Between the post of a display stand and the palm of a mechanical hand sits one joining block. Datum: post axis, z = 0 on the post's flange, y toward the back of the hand; mm.

- Below: the flange covers x −19.5 to 15.5, y −7 to 14, with corners bevelled 3.5 at 45°, and the block should stay within those limits. A centring boss, 8.97 across and 2 high, surrounds the post's end, which stands 2.5 above the flange. M3 screws come up 4 mm at x −14 and 8.5, y 6.5.
- Above: the palm's foot rests at z 8.5, with its flat front face at y 9. It has M3 threads at x −13 and 6.5, z 13.1.
- A 5 mm clamp bar goes in front. Its M3 × 16 screws pass through this part and need 5 mm of thread in the palm.
- Load: 1 N sideways, 196 above the flange.
- Indoors, in view. Yearly need: 20.

The block must centre the hand on the post and give the palm a flat face to be clamped to. It is milled from 6061 aluminium and anodised black.

The body is 30.5 × 18.5 × 8.5 mm and stays within the flange, bevels included, because its four upright edges are rounded to 3 mm. Rounded to 1.5 mm, the two corners at x −18.5 would overhang the bevels by 0.4 mm at the back and 0.1 mm at the front; at 3 mm they lie 0.2 mm and 0.5 mm inside. A 9 mm pilot, 3.5 mm deep, fits the boss and leaves 1 mm above the post's end, so the block seats on the flange and not on the post. Two M3 threads, 5 mm deep, take the flange screws.

A tongue 5 mm thick and 9 mm high rises from the body, with its back at y 9. Clamp and tongue use 10 mm of the 16 mm screws, which leaves 6 mm for the palm. Its two holes are 3.4 mm.

Across those two holes, where the tongue is weakest, the push gives 183 N mm on 23.7 × 5² / 6 = 99 mm³, or 1.9 MPa.

The part in FreeCAD (millimetres):

```python
"""Wrist block. Heights are 108.5 more than the brief's: the flange's face, its z = 0, is at z = 108.5 here."""

import FreeCAD as App
import Part
from FreeCAD import Vector

LEAD_IN = 0.3
EDGE_R = 3  # radius of the body's four upright edges, which keeps them within the flange's bevels
RETAINER_D = 13
PALM_LOW = 117
WRIST_X, WRIST_Y, WRIST_TOP = (-18.5, 12), (-5.5, 13), 126
TONGUE_Y = 4
PALM_FOOT_Y = 9
WRIST_CHAMFER = 0.8
WRIST_SCREWS, WRIST_SCREW_Z = (-13, 6.5), 121.6
FLANGE_Z = (104.5, 108.5)
FLANGE_SCREWS = [(-14, 6.5), (8.5, 6.5)]
POST_D = 12
WRIST_BOSS_D = 9
WRIST_PILOT = 3.5
CLEAR = {1.6: 1.8, 2.5: 2.7, 3: 3.4, 6: 6.6}
PITCH = {1.6: 0.35, 2: 0.4, 2.5: 0.45, 3: 0.5, 6: 1, RETAINER_D: 0.5}
WRIST_TAP = (5, 6.2)


def upright(x0, x1, y0, y1, z0, z1):
    return Part.makeBox(x1 - x0, y1 - y0, z1 - z0, Vector(x0, y0, z0))


def countersink(at, way, d, depth=LEAD_IN):
    over = 0.1
    return Part.makeCone(d / 2 + depth + over, d / 2, depth + over, at - way * over, way)


def bore(at, way, d, depth):
    return Part.makeCylinder(d / 2, depth, at, way)


def tapped(at, way, d, depths):
    """A blind thread, with the core hole running on beyond it."""
    return [bore(at, way, d, depths[0]), bore(at, way, d - PITCH[d], depths[1])]


UP = Vector(0, 0, 1)

block = upright(*WRIST_X, *WRIST_Y, FLANGE_Z[1], PALM_LOW)
block = block.makeFillet(EDGE_R, [e for e in block.Edges if e.BoundBox.ZLength > 1])

tongue = upright(*WRIST_X, TONGUE_Y, PALM_FOOT_Y, PALM_LOW, WRIST_TOP)
top_edges = [
    e for e in tongue.Edges
    if abs(e.CenterOfMass.z - WRIST_TOP) < 1e-4 and e.BoundBox.XLength > 1
]
tongue = tongue.makeChamfer(WRIST_CHAMFER, top_edges)
block = block.fuse(tongue).removeSplitter()

holes = [
    bore(Vector(0, 0, FLANGE_Z[1]), UP, WRIST_BOSS_D, WRIST_PILOT),
    countersink(Vector(0, 0, FLANGE_Z[1]), UP, WRIST_BOSS_D),
]
for x, y in FLANGE_SCREWS:
    holes += tapped(Vector(x, y, FLANGE_Z[1]), UP, 3, WRIST_TAP)
for x in WRIST_SCREWS:
    holes.append(bore(Vector(x, TONGUE_Y, WRIST_SCREW_Z), Vector(0, 1, 0), CLEAR[3], POST_D))
for hole in holes:
    block = block.cut(hole)

result = block.removeSplitter()
Part.show(result)
```
